Behind the crossing axes of a robot's hip or ankle, this plate carries the roll servo and hands its torque to two side plates. Origin: the servo's axis on its mounting face, x along the case. The case has M2.5 holes at x 18 and 40, y ±17.3, with nuts behind a 2 mm flange, and a 31 mm boss 2.5 mm high at the origin. The side plates' inner faces are at y ±20.5; each has M2.5 clearance holes at x 11.5 and 47 and a slip hole for a 2 mm dowel at x 29, all 2.5 mm above the mounting face. Another servo's case stands 5.5 mm above that face, so nothing may rise higher. Stall torque is 8 N m. The team makes 24 a year.

Screws enter this plate from its face and from both edges, so it is milled from 6061-T6, then tapped and reamed in a jig. It is 5 mm thick: that centres the edge holes at 2.5 mm and leaves 0.5 mm to the other servo's case.

The servo's screw heads must be sunk. Counterbores 4.8 mm wide and 3 mm deep hide them and leave 2 mm of metal underneath, so a 6 mm screw reaches 4 mm into flange and nut.

The stalled servo pushes each edge with 8,000 / 41 = 195 N. A pressed dowel at x 29 locates each side plate, between two M2.5 threads 7 mm deep. These threads sit at x 11.5 and 47, clear of the counterbores.

A 32 mm relief passes the boss. A 22 mm slot, open at the far end, removes the middle, where there are no screws.

The model, in CadQuery:

```python
"""Rear cross plate."""

import cadquery as cq

CLEAR = {2: 2.2, 2.5: 2.7, 3: 3.2, 4: 4.3, 5: 5.3}
COUNTERBORE, COUNTERBORE_DEPTH = 4.8, 3  # for M2.5 cap screws
DOWEL_SEAT = 2

# Large servo: output along +z, case along +x, origin on the axis in the middle of the case
LEDGE = 20.5  # middle to the faces with the case holes
ROWS = (-4, 18, 40)  # case holes, along the case
TRACK = 34.6  # and across it
HORN = 28
SPOTS = [(x, y * TRACK / 2) for x in ROWS[1:] for y in (-1, 1)]
SOCKET = (ROWS[1] + ROWS[2]) / 2

BOSS_RELIEF = 2
CROSS_T = 5
BLOCK_FROM = 5
BLOCK_TO = 51
BLOCK_SCREWS = (11.5, 47)
BLOCK_DOWEL, CROSS_THREAD = SOCKET, 7


def box_outline(x0, y0, x1, y1, r):
    """A plate with rounded corners, CROSS_T thick."""
    return (
        cq.Workplane("XY", origin=(x0, y0, 0))
        .box(x1 - x0, y1 - y0, CROSS_T, centered=False)
        .edges("|Z")
        .fillet(r)
    )


def edge_holes(side):
    """Tapped in both edges of a cross plate, for the side plates."""
    return (
        cq.Workplane("XZ", origin=(0, side * LEDGE, 0))
        .pushPoints([(x, CROSS_T / 2) for x in BLOCK_SCREWS])
        .circle(2.5 / 2)
        .extrude(side * CROSS_THREAD)
    )


boss_relief = cq.Workplane("XY").circle(HORN / 2 + BOSS_RELIEF).extrude(CROSS_T)

edge_dowel = (
    cq.Workplane("XZ")
    .center(BLOCK_DOWEL, CROSS_T / 2)
    .circle(DOWEL_SEAT / 2)
    .extrude(LEDGE, both=True)
)

plate = (
    box_outline(BLOCK_FROM, -LEDGE, BLOCK_TO, LEDGE, 1)
    .cut(boss_relief)
    .cut(box_outline(22, -11, BLOCK_TO + 5, 11, 4))
    .faces(">Z")
    .workplane(origin=(0, 0, CROSS_T))
    .pushPoints(SPOTS)
    .cboreHole(CLEAR[2.5], COUNTERBORE, COUNTERBORE_DEPTH)
    .cut(edge_holes(-1))
    .cut(edge_holes(1))
    .cut(edge_dowel)
)

result = plate
```
